A grinder's iron bed has to stand level and be bolted down on a welded frame that warps a little as it cools, and this seat goes between them at each of six points. It stands on a steel tube 80 mm wide with corners of 12 mm radius, centred over a Ø18 hole, and fills the 20 mm between the tube's top and the bed's foot. An M16 bolt comes down through a Ø17.5 hole in the bed's 35 mm flange and must find its thread here; the seat carries up to 5 kN, and 240 are needed a year.

Welding moves the frame, so the seat has to be something that can be machined afterwards. I saw S235 flat bar with stock on top, weld all six on, and then mill them to one plane and tap them in the same set-up.

The tube's flat top is 80 − 2 x 12 = 56 mm wide. A 50 mm bar leaves 3 mm on each side, so it rests fully on the flat. At 100 mm long it spreads 5 kN to about 1 MPa.

The finished 20 mm gives the M16 thread 1.25 diameters of engagement. The thread goes right through, because the hole in the tube below gives the tap its run-out. That saves a nut inside a closed tube.

The model, in CadQuery:

```python
"""Bed pad."""

import cadquery as cq

PAD_T = 20

result = (
    cq.Workplane("XY")
    .box(50, 100, PAD_T, centered=(True, True, False))
    .faces(">Z")
    .workplane()
    .hole(16)
)
```
